Front disc for a 60 mm suction impeller, running at 30,000 rpm in a household robot; 200,000 a year.

Datum is the plane of this disc's face toward the blades, on the axis; angles run anticlockwise, seen from the blades' side. Nine backward-curved blades arrive there, equally spaced. Each follows an arc from 13.6 mm radius at 3°, through 21 mm at 36°, to 28.8 mm at 61°. They are about 1 mm thick at the edge and stand 0.3 mm past the datum plane, to be joined to this part for good. The blades are glass-filled PA6.

Air enters through an eye of 24 mm diameter. The fixed casing's floor is 1.8 mm beyond the datum plane and must never be touched, yet leakage there costs suction. Fine dust passes through, and the finished rotor gets balanced.

A disc that spins this fast loads itself. With a density of 1,360 kg/m³ and a tip speed of 94 m/s, the hoop stress at the eye is about 10 MPa. PA6 with 30 % glass carries that easily, keeps its shape, and is the same material as the blades, so the two weld together.

At 1.2 mm thick it leaves 0.6 mm to the casing's floor: small enough against leakage, and still room for runout.

Nine grooves, 1.2 mm wide and 0.3 mm deep, take the blades' edges. They leave about 0.1 mm on each side, place the disc by themselves and give the weld melt somewhere to go. Under them 0.9 mm of disc remains.

The eye's edge is bevelled by 0.6 mm on the blade side, where the air turns outward. The part is otherwise a plain flat ring, so a two-plate mould makes it, and its symmetry helps the balance.

The part in build123d (millimetres):

```python
"""Impeller shroud. z = 0 is its face toward the casing's floor; the brief's datum plane, where the blades arrive from above, is z = 1.2."""

import math
from build123d import *

DRAFT, DEEP_DRAFT, DEEP = 1.0, 0.6, 20  # degrees; faces deeper than DEEP take the smaller draft
IMPELLER_R = 30
EYE_R = 12
BLADES = 9
DISC_T = 1.2
WELD_TONGUE = 0.3
ADD, CUT = Mode.ADD, Mode.SUBTRACT


def polar(radius, angle, centre=(0, 0)):
    return centre[0] + radius * math.cos(math.radians(angle)), centre[1] + radius * math.sin(math.radians(angle))


def draft_of(depth):
    return DEEP_DRAFT if abs(depth) > DEEP else DRAFT


def rise(z0, z1, mode=ADD, outline=None, at=Plane.XY, taper=1):
    """Extrudes the sketch from z0 to z1 with draft: taper 1 narrows toward z1, -1 widens, 0 keeps it straight."""
    way = (0, 0, math.copysign(1, z1 - z0))
    solids = extrude(outline, amount=abs(z1 - z0), dir=way, mode=Mode.PRIVATE).solids()
    if taper:
        sides = lambda solid: [face for face in solid.faces() if abs(face.normal_at().Z) < 0.5]
        solids = [solid.draft(sides(solid), Plane((0, 0, 0), z_dir=way), taper * draft_of(z1 - z0)) for solid in solids]
    add([at.location * Pos(0, 0, z0) * solid for solid in solids], mode=mode)


def turned(profile, mode=ADD, start=0, end=360):
    """Revolves a profile of (radius, z) about z."""
    section = Face(Wire.make_polygon([(r, 0, z) for r, z in profile]))
    add(Rot(0, 0, start) * Solid.revolve(section, end - start, Axis.Z), mode=mode)


def blade_outline(thick):
    with BuildSketch() as blade:
        with BuildLine():
            ThreePointArc(polar(EYE_R + 1.6, 3), polar(21, 36), polar(IMPELLER_R - 1.2, 61))
        trace(line_width=thick)
    return blade.sketch


with BuildPart() as shroud:
    turned([(EYE_R, 0), (IMPELLER_R, 0), (IMPELLER_R, DISC_T), (EYE_R + 0.6, DISC_T), (EYE_R, DISC_T - 0.6)])
    with PolarLocations(0, BLADES):
        rise(DISC_T + 0.1, DISC_T - WELD_TONGUE, CUT, blade_outline(1.2), taper=0)

result = shroud.part
```
